This rotating drum houses the mainspring of a small clockwork and drives its next arbor. It turns freely on a winding arbor with 5.94 mm journals and, between them, a core 8 mm thick. From the face of the frame bracket, the core lies 3.6 to 7.4 mm away. The driven pinion lies 0.4 to 4.5 mm away, on an axis 20.7 mm off; it has 12 teeth of module 0.3, shifted +0.3, and must turn 10.5 times per turn of the drum. The spring is 3.5 x 0.12 x 2,400 mm and gives 18 useful turns. Its outer eye hangs on a pressed-in steel hook with a 2.02 mm shank, and a pressed cover 32.04 mm across and 1.5 mm thick closes the end away from the bracket. Torque is 14 N mm, or 300 N mm if the key is forced. Clean indoor use; 2,000 a year.

A ratio of 10.5 on 12 teeth asks for 126 teeth, with a pitch radius of 18.9 mm. A shift of −0.3 cancels the pinion's, so the axes stay 20.7 mm apart.

Drum and wheel are one piece of free-cutting brass, turned and then hobbed, which keeps the teeth true to the bore. The drum is 35 mm across, below the teeth's 36.9 mm root circle, so the hob runs out freely and the pinion clears it.

The 31 mm bore leaves 704 mm² round the core. The spring fills 288 mm² of that, or 41%, which leaves room to unwind. The chamber is 4 mm deep for the 3.5 mm strip.

The 2 mm wheel also forms the drum's floor, with a 6 mm bore on the journal. When forced, a tooth takes 300/18.9 = 16 N, about 90 MPa at its root. The 2 mm wall has a reamed hole for the hook, and a 32 mm recess takes the cover.

The model, in CadQuery:

```python
"""Barrel. It turns about z, which points toward the frame bracket; the bracket's face is at z = 16."""

from math import acos, cos, degrees, pi, radians, sin, tan
import cadquery as cq

MODULE = 0.3
WHEEL_TEETH = 126
SHIFT = 0.3
BACKLASH = 0.04
WHEEL_R = MODULE * (WHEEL_TEETH / 2 + 1 - SHIFT)
DRUM_D, DRUM_BORE, COVER_D, DRUM_Z, ROOM_Z, WHEEL_Z, WHEEL_T = 35, 31, 32, 7, 8.5, 12.5, 2
JOURNAL_D = 6
SPRING_Z = (ROOM_Z + WHEEL_Z) / 2
STUD_D = 2


def polar(r, angle):
    return r * cos(radians(angle)), r * sin(radians(angle))


def gear(teeth, shift, tip, z):
    """Involute teeth of 20 degrees, the first one on +x."""
    pitch, angle = MODULE * teeth / 2, radians(20)
    base, root = pitch * cos(angle), pitch + MODULE * (shift - 1.25)

    def spread(r):
        roll = acos(min(base / r, 1))
        return degrees((pi / 2 + 2 * shift * tan(angle) - BACKLASH / MODULE) / teeth + tan(angle) - angle - tan(roll) + roll)

    middle = (root + tip) / 2
    outline = cq.Workplane("XY", origin=(0, 0, z)).moveTo(*polar(root, -spread(root)))
    for k in range(teeth):
        turn = 360 * k / teeth
        outline = (
            outline
            .threePointArc(polar(middle, turn - spread(middle)), polar(tip, turn - spread(tip)))
            .lineTo(*polar(tip, turn + spread(tip)))
            .threePointArc(polar(middle, turn + spread(middle)), polar(root, turn + spread(root)))
        )
        if k < teeth - 1:
            outline = outline.lineTo(*polar(root, turn + 360 / teeth - spread(root)))
    return outline.close()


wheel = (
    gear(WHEEL_TEETH, -SHIFT, WHEEL_R, WHEEL_Z)
    .extrude(WHEEL_T)
    .faces(">Z")
    .workplane(origin=(0, 0, 0))
    .hole(JOURNAL_D)
)
drum = (
    cq.Workplane("XY", origin=(0, 0, DRUM_Z))
    .circle(DRUM_D / 2)
    .circle(DRUM_BORE / 2)
    .extrude(WHEEL_Z - DRUM_Z)
)
cover = cq.Workplane("XY", origin=(0, 0, DRUM_Z)).circle(COVER_D / 2).extrude(ROOM_Z - DRUM_Z)
stud = cq.Workplane("YZ", origin=(DRUM_D / 2, 0, SPRING_Z)).circle(STUD_D / 2).extrude(-4)

result = wheel.union(drum).cut(cover).cut(stud)
```
